Twelve supply cables a phase end in a 4000 A switch, on two terminals that share the current. Design the terminal. One part must serve left and right, turned over. Sizes in mm from the middle of its joint to the riser; y points to the rear.

- Joint: the terminal lies flat between or before upright riser leaves 120 wide, on two M16 bolts at x ±30. Leaves and bolt heads reach back to y 56.
- Lugs: six, two-hole, NEMA 14.3 holes at 44.45, hanging upright on faces that look sideways, centred at x 62.5. All terminals then stand 125 apart.
- Cables rise through a floor opening from y 467 to 655.
- An insulating comb with slots of 14.5 x 122.5 holds the terminal between y 459 and 503 against short-circuit forces.
- A surge suppressor's lead needs an M6 thread in the top edge, near the lugs.

Indoors, 0 to 40 °C. Quantity: 480 a year.

Each terminal carries 2000 A. A copper bar of 120 x 12 mm does so at 2000 / 1440 = 1.39 A/mm², and fits the comb's slot. Bent on the flat, it turns from the joint's plane into the lugs' plane with no further joint to heat.

The first bend has its middle line at x 86. With an inside radius of 20 mm, the bend begins at x 60, just at the riser's edge, so the whole lap stays flat. The bar runs straight back to y 51 and then slants in at 30° to x 62.5, so at y 56, where the bolt heads end, it is still well outside the riser.

Three pairs of lug holes, the last 20 mm from the end, take three lugs on each face. They lie at y 553 to 642, over the cable opening and behind the comb. The M6 thread is in both edges, so one is on top whichever way the pad is turned.

Holes of 20 mm for M16 give 2 mm each way for bending errors. The contact faces are nickel plated, and epoxy insulates the rest.

The model, in build123d:

```python
"""Source pad."""

import math
from build123d import *

BEND_R = 3  # inside; one thickness in thicker sheet
POLE_PITCH = 250
BAR_W, BAR_T, BAR_R = 120, 12, 20
BAR_BOLTS = (-30, 30)
BAR_HOLE = 20
LANE_PITCH = 105
NEAR_LANES = [675 + k * LANE_PITCH for k in range(3)]
MAIN_LEAVES = (-1.5 * BAR_T, 0.5 * BAR_T)  # middles of the leaves from the lane; links lie between and behind them
PAD_X, PAD_NECK, PAD_SLANT, PAD_END = 86, 58, 30, 1553  # past its riser a pad is joggled in, so that all six stand evenly apart
PAD_PITCH = POLE_PITCH / 2
LUG_HOLE, LUG_PITCH, LUG_COUNT, LUG_END = 14.3, 44.45, 3, 20  # NEMA pad
PAD_TAP, PAD_TAP_DEPTH = 80, 16  # M6 in its edges, from its end
CUT = Mode.SUBTRACT


def plane_at(axis, at):
    return {"x": Plane.YZ.offset(at), "y": Plane.XZ.offset(-at), "z": Plane.XY.offset(at)}[axis]


def pull(sketch, axis, start, end, mode):
    extrude(sketch, amount=end - start, dir=tuple(float(axis == a) for a in "xyz"), mode=mode)


def bosses(axis, start, end, d, at=((0, 0),), mode=Mode.ADD):
    with BuildSketch(plane_at(axis, start)) as sketch:
        with Locations(*at):
            Circle(d / 2)
    pull(sketch.sketch, axis, start, end, mode)


def holes(axis, start, end, d, at=((0, 0),)):
    bosses(axis, start, end, d, at, CUT)


def folded(axis, start, end, path, t, r=None, centred=False):
    """Sheet or bar bent along a path. The metal lies to the left of the path, or astride it if centred."""
    r = r or max(t, BEND_R)
    points = [Vector(*p) for p in path]
    ways = [(b - a).normalized() for a, b in zip(points, points[1:])]
    lefts = [Vector(-w.Y, w.X) for w in ways]
    mitres = [lefts[0], *((a + b) / (1 + a.dot(b)) for a, b in zip(lefts, lefts[1:])), lefts[-1]]
    right = [p - m * (t / 2 * centred) for p, m in zip(points, mitres)]
    left = [p + m * t for p, m in zip(right, mitres)]
    with BuildSketch(plane_at(axis, start)) as sketch:
        Polygon(*right, *left[::-1], align=None)
        for k, (a, b) in enumerate(zip(ways, ways[1:]), 1):
            inside, outside = (left[k], right[k]) if a.cross(b).Z > 0 else (right[k], left[k])
            fillet(sketch.vertices().sort_by_distance(inside)[0], r)
            fillet(sketch.vertices().sort_by_distance(outside)[0], r + t)
    pull(sketch.sketch, axis, start, end, Mode.ADD)


def about(size, middle=0):
    return middle - size / 2, middle + size / 2


def pad_path(lane):
    run = (PAD_X - PAD_PITCH / 2) / math.tan(math.radians(PAD_SLANT))
    return [(-BAR_W / 2, 0), (PAD_X, 0), (PAD_X, PAD_NECK), (PAD_PITCH / 2, PAD_NECK + run), (PAD_PITCH / 2, PAD_END - lane - MAIN_LEAVES[1])]


lane = NEAR_LANES[2]

x, end = pad_path(lane)[-1]
with BuildPart() as pad:
    folded("z", *about(BAR_W), pad_path(lane), BAR_T, BAR_R, centred=True)
    holes("y", *about(BAR_T), BAR_HOLE, [(dx, 0) for dx in BAR_BOLTS])
    holes("x", *about(BAR_T, x), LUG_HOLE, [(end - LUG_END - k * LUG_PITCH, z) for k in range(LUG_COUNT) for z in about(LUG_PITCH)])
    for edge in about(BAR_W):
        holes("z", *about(2 * PAD_TAP_DEPTH, edge), 6, [(x, end - PAD_TAP)])

result = pad.part
```
